The hook on a trailer winch's wire rope. Origin at the centre of the rope's eye, x toward the load, y toward the hook's back.

- Rated pull 5.3 kN, in line with the eye.
- Rope: 4.5 mm, looped through the eye.
- Takes a boat's bow eye of 12 mm bar.
- A sprung latch turns on a 3 mm pin at x 16.5, y -10. Closed, its outer face lies at y -16.8 and reaches x 42.5; the hook's tip must stop it there. It opens 47 degrees inward.
- The latch's cheeks are 12 mm apart inside. A spring coil 5.5 mm long sits on the pin between the hook and one cheek.
- Dropped on concrete, wet, dragged over ramps.
- 50,000 a year.

The bar has to sit in line with the eye, so the back of the hook runs round it and is bent. With a lever of about 18 mm the moment is 95 N m. The back is 21 mm deep and 11.5 mm thick there, which gives roughly 190 MPa in bending and 30 MPa in direct pull, before the curve's own concentration. Drop-forged C45, quenched and tempered, takes that and the knocks.

The hook is forged lying flat, with rounded sections and 7 degrees of draft. It is thickest, 12 mm, round the bowl and thins toward the tip, which only stops the latch. With the latch open, about 15 mm remains for the 12 mm bar.

The eye is an 8 mm ring with a 12.4 mm hole: easy to thread, though a tight bend for the rope. A lug under it carries the pin in a drilled 3.2 mm hole. It stands to one side, 5.5 mm from the middle plane, and leaves the other side to the spring.

The part in CadQuery (millimetres):

```python
"""Hook. Turned half round about y from the brief's axes: the load is toward -x, so the brief's x 16.5 is -16.5 here."""

import math

import cadquery as cq


def polar(radius, angle):
    return radius * math.cos(math.radians(angle)), radius * math.sin(math.radians(angle))


eye_r = 10.2
eye_stock = 8
eye_blend = 10
draft = 7
eye_sink = 0.2  # each half of the eye is a little less than half round, for draft
hook_rows = [((-8.5, 9.5), (-9.5, -6.5), 7), ((-15, 11), (-17, -6), 8.5), ((-22, 15), (-25, -5), 9.5), ((-30, 21.5), (-32, 0), 10.5),
             ((-40, 27), (-39.5, 6), 11.5), ((-52, 27), (-46, 8), 12), ((-63.5, 22), (-51.5, 7), 12), ((-72.5, 12), (-55.5, 3), 12),
             ((-76.5, -0.5), (-57, -2), 12), ((-74, -13), (-55.5, -7.5), 11.5), ((-65, -21.5), (-52, -11.5), 10.5), ((-55, -25.5), (-47.5, -14), 9),
             ((-47.5, -26), (-43.5, -16.3), 7.5), ((-42, -27.3), (-39.5, -18.7), 6.5), ((-38.5, -27), (-36.8, -20.8), 5), ((-36.3, -25.3), (-35.8, -23.3), 1.7)]
latch_at = (-16.5, -10)
lug_r, lug_back, lug_front, lug_web, lug_hole = 4.5, 0.4, 5.5, 2, 3.2


def hook_section(back, throat, thickness):
    across = cq.Vector(*back) - cq.Vector(*throat)
    plane = cq.Plane(origin=throat, xDir=across, normal=across.cross(cq.Vector(0, 0, 1)))
    width = across.Length
    back_x, back_y = polar(0.47 * thickness, 90 + draft)
    upper = [(0, 0), polar(0.72 * thickness, 90 - draft), (0.45 * width, 0.5 * thickness), (width + back_x, back_y), (width, 0)]
    lower = [(x, -y) for x, y in reversed(upper)]
    return cq.Workplane(plane).bezier(upper).bezier(lower).wire().val()


def hook_forging():
    shank = cq.Solid.makeLoft([hook_section(*row) for row in hook_rows])
    eye = cq.Solid.makeTorus(eye_r, eye_stock / 2, cq.Vector(0, 0, -eye_sink))
    upper_half = cq.Workplane("XY").box(200, 200, 50, centered=(True, True, False))
    hook = (
        cq.Workplane(obj=shank)
        .union(cq.Workplane(obj=eye))
        .intersect(upper_half)
        .edges(cq.selectors.NearestToPointSelector((-eye_r, 0, eye_stock / 2)))
        .fillet(eye_blend)
        .mirror("XY", union=True)
    )

    lug = (
        cq.Sketch()
        .circle(lug_r)
        .polygon([(-lug_r, 0), polar(lug_r, -75), (13, -1), (6, 8), (-lug_r, 8), (-lug_r, 0)])
        .clean()
    )
    latch = cq.Workplane("XY", origin=latch_at)
    web = latch.placeSketch(lug).extrude(lug_web, taper=draft)
    back = cq.Workplane("XY", origin=latch_at).placeSketch(lug).extrude(lug_back, taper=draft).mirror("XY")
    front = cq.Workplane("XY", origin=latch_at).circle(lug_r - 0.5).extrude(lug_front, taper=draft)
    return hook.union(web).union(back).union(front)


hole = cq.Workplane("XY", origin=latch_at).circle(lug_hole / 2).extrude(eye_stock, both=True)

result = hook_forging().cut(hole)
```
